Three battery packs sit in the base of a handling arm, on soft beds on a flat steel plate. One part must hold all three down and come off easily when they are changed.

- Packs: each 54 mm long, 20 mm wide and 20 mm high, side by side, so the row is 60 mm wide. Their long edges are rounded by 3 mm.
- With the beds properly squeezed, the packs' tops are 24 mm above the plate.
- The plate has two M4 threads, 88 mm apart, on the row's cross centre line and 44 mm either side of its middle.
- The packs' ends must stay open for their leads.
- The load is only the beds' spring-back and some vibration.
- Dry, closed space; 400 needed a year.

A hat-shaped strap does this with one piece and two screws. It is laser-cut from 1.52 mm galvanised sheet and bent four times on the brake. The zinc makes painting unnecessary.

The inside is 24 mm high, so the feet meet the plate exactly when the beds are squeezed as intended, and the screws can't crush the packs. It is 61.6 mm wide inside, 0.8 mm clear of the row on each side. The inner bend radius of 1.5 mm stays clear of the packs' 3 mm edges.

The strap is 24 mm wide, less than half of a pack's length, which leaves the ends free. Its overall length of 106 mm puts 9 mm of metal beyond each screw's centre.

The part in build123d (millimetres):

```python
"""Battery strap."""

import math
from typing import NamedTuple
from build123d import *

X, Y, Z, O = Vector(1, 0, 0), Vector(0, 1, 0), Vector(0, 0, 1), Vector(0, 0, 0)


class Bolts(NamedTuple):
    """Screws through a joint face. way: toward the heads; grip: what they clamp; sunk: the counterbore above it."""
    points: list
    way: Vector
    size: int
    length: float
    grip: float
    sunk: float = 0
    washer: float = 0

    @property
    def thread(self):
        return math.ceil(self.length - self.grip - self.washer + 2 * PITCH[self.size])

    def at(self, frame):
        way = (frame * Pos(self.way)).position - frame.position
        return self._replace(points=[(frame * Pos(p)).position for p in self.points], way=way)


def grid(xs, ys, zs):
    return [Vector(x, y, z) for x in xs for y in ys for z in zs]


def face_plane(at, way):
    return Plane(at, x_dir=Y if abs(way.X) > 0.5 else X, z_dir=way)


PITCH = {3: 0.5, 4: 0.7, 5: 0.8, 6: 1, 8: 1.25, 10: 1.5, 12: 1.75, 16: 2}
CLEARANCE = {3: 3.4, 4: 4.5, 5: 5.5, 6: 6.6, 8: 9, 10: 11, 12: 13.5, 16: 17.5}
COUNTERBORE = {3: 6.5, 4: 8, 5: 10, 6: 11, 8: 15, 10: 18, 12: 20, 16: 28}
BATTERY = (54, 20, 20)
STRAP_SHEET = 1.52
STRAP_WIDTH = 24
STRAP_LENGTH = 106
BATTERY_LIFT = 4
STRAP_INSIDE = (1.5 * BATTERY[1] + 0.8, BATTERY[2] + BATTERY_LIFT)
STRAP_SCREWS = Bolts(grid((0,), (-44, 44), (0,)), Z, 4, 6, STRAP_SHEET)


def outline(corners, on=Plane.XY):
    """A polygon; a third number rounds that corner."""
    with BuildSketch() as sketch:
        Polygon(*[c[:2] for c in corners], align=None)
        for u, v, *radius in corners:
            if radius:
                fillet(sketch.vertices().sort_by_distance((u, v, 0))[0], radius[0])
    return on * sketch.face()


def turned(profile, at=O, way=Z, mode=Mode.ADD):
    """Revolves (radius, height) points about way, at one point or at each of a list."""
    with BuildPart() as round_part:
        revolve(outline(profile, Plane.XZ), Axis.Z)
    with Locations(*[face_plane(p, way) for p in (at if isinstance(at, list) else [at])]):
        add(round_part.part, mode=mode)


def clear(bolts):
    """Clearance holes, with their counterbores."""
    r, wide, top = CLEARANCE[bolts.size] / 2, COUNTERBORE[bolts.size] / 2, bolts.grip + bolts.sunk
    turned([(0, 0), (r, 0), (r, bolts.grip), *([(wide, bolts.grip), (wide, top)] if bolts.sunk else []), (0, top)], bolts.points, bolts.way, Mode.SUBTRACT)


t, (wide, high), end = STRAP_SHEET, STRAP_INSIDE, STRAP_LENGTH / 2
half = [(wide, high, t), (wide, 0, 2 * t), (end, 0), (end, t), (wide + t, t, t), (wide + t, high + t, 2 * t)]
with BuildPart() as strap:
    extrude(outline(half + [(-y, *rest) for y, *rest in half[::-1]], Plane.YZ), STRAP_WIDTH / 2, both=True)
    clear(STRAP_SCREWS)

result = strap.part
```
